Needed: 20,000 covers a year for the underside of a small servo, over the end of its motor and its control board. All sizes in mm; z is measured from the servo's underside, x from the middle of the body.

- Meets the aluminium case, 35.5 x 15, at z 4, and must not stand out past it.
- Four 1.6 screws at (±15.9, ±5.7) clamp it. Their heads, 2.6 across and 0.95 high, must not stand below z 0.
- The motor, 12 across, ends at z 1, centred at x -9.15.
- The board, 16.5 x 12.9 and centred at x 6.1, is pushed down by foam and must rest at z 4.5. Its parts and solder joints face the cover. It lies in a recess of the case 13.2 wide.
- A soft grommet with a neck of 5.2 x 2.7 leaves at the +x end, centred at z 3.4, partly in the case, and must be gripped.

A shallow tray with posts suits a simple two-plate mould, in PA6-GF30 for stiffness under the screws. It is 35.3 x 14.8 mm at the rim, so that it stays inside the case's edge even if it sits a little off.

The floor is 0.8 mm thick, which leaves 0.2 mm under the motor. Each corner has a notch 1.2 mm high for the screw head. Above the notch the corner is solid up to the rim, so the clamping force goes straight through and does not bend a wall.

Four posts rise to z 4.5, half a millimetre above the rim. They carry the board near its long edges, clear of most of its parts, and their outer faces fit inside the case's recess with a little over 0.1 mm of play, which locates the cover sideways. The end wall has a notch 5 mm wide that squeezes the grommet's neck.

The model, in CadQuery:

```python
"""Bottom cover."""

import cadquery as cq

EDGE = 0.15  # lead-in round the tops of the posts
BODY_L = 35.5
CASE_Z0 = 4
SCREW_X = 15.9
SCREW_Y = 5.7
SCREW_CLEAR = 1.8
BOARD_Z = 4.5
END_WALL_X = 16.75  # inner face of the wall that holds the grommet
REBATE_WIDTH = 13.2  # the pad lies against its ledge
DRAFT = 0.5
WALL = 1
BOTTOM_L, BOTTOM_W, BOTTOM_R, FLOOR_T, BOTTOM_DRAFT = 35.3, 14.8, 0.8, 0.8, 1.5
NOTCH_R, NOTCH_H, BOTTOM_BLEND = 1.4, 1.2, 0.25  # the screw heads lie in the corners
POST_XS, POST_L, POST_T, POST_PLAY = (0.5, 11.5), 2.1, 0.8, 0.1  # locate the cover and carry the board
LEAD_Z = 3.4
GROMMET_NOTCH = (5, 2.5)
SCREW_SPOTS = [(sx * SCREW_X, sy * SCREW_Y) for sx in (1, -1) for sy in (1, -1)]


def corner_blocks(r):
    """A block in each corner, which reaches r past the screw."""
    return (
        cq.Sketch()
        .rarray(2 * (SCREW_X + 3), 2 * (SCREW_Y + 3), 2, 2)
        .rect(2 * (3 + r), 2 * (3 + r))
        .reset()
        .vertices()
        .fillet(r)
        .reset()
    )


def bottom_outside():
    """The bottom cover before it is hollowed."""
    outline = cq.Sketch().rect(BOTTOM_L, BOTTOM_W).vertices().fillet(BOTTOM_R).reset()
    notches = cq.Workplane("XY").placeSketch(corner_blocks(NOTCH_R)).extrude(NOTCH_H)
    return (
        cq.Workplane("XY", origin=(0, 0, CASE_Z0))
        .placeSketch(outline)
        .extrude(-CASE_Z0, taper=BOTTOM_DRAFT)
        .cut(notches)
        .faces("<Z")
        .edges()
        .fillet(BOTTOM_BLEND)
    )


def bottom_room():
    """All that the core forms in the bottom cover, below its rim."""
    rim = cq.Workplane("XY", origin=(0, 0, CASE_Z0))
    corners = rim.placeSketch(corner_blocks(NOTCH_R + FLOOR_T)).extrude(FLOOR_T - CASE_Z0, taper=-DRAFT)
    grommet = cq.Workplane("XY", origin=(BODY_L / 2, 0, LEAD_Z)).box(4, *GROMMET_NOTCH)
    screws = (
        cq.Workplane("XY", origin=(0, 0, NOTCH_H))
        .pushPoints(SCREW_SPOTS)
        .circle(SCREW_CLEAR / 2)
        .extrude(CASE_Z0 - NOTCH_H)
    )
    return (
        rim.rect(2 * END_WALL_X, BOTTOM_W - 2 * WALL)
        .extrude(FLOOR_T - CASE_Z0, taper=DRAFT)
        .cut(corners)
        .union(grommet)
        .union(screws)
    )


outside, room = bottom_outside(), bottom_room()
post_y = REBATE_WIDTH / 2 - POST_PLAY - POST_T / 2
posts = (
    cq.Workplane("XY", origin=(0, 0, FLOOR_T))
    .pushPoints([(x, side * post_y) for x in POST_XS for side in (1, -1)])
    .rect(POST_L, POST_T)
    .extrude(BOARD_Z - FLOOR_T, taper=DRAFT)
    .faces(">Z")
    .edges()
    .chamfer(EDGE)
)

result = outside.cut(room).union(posts)
```
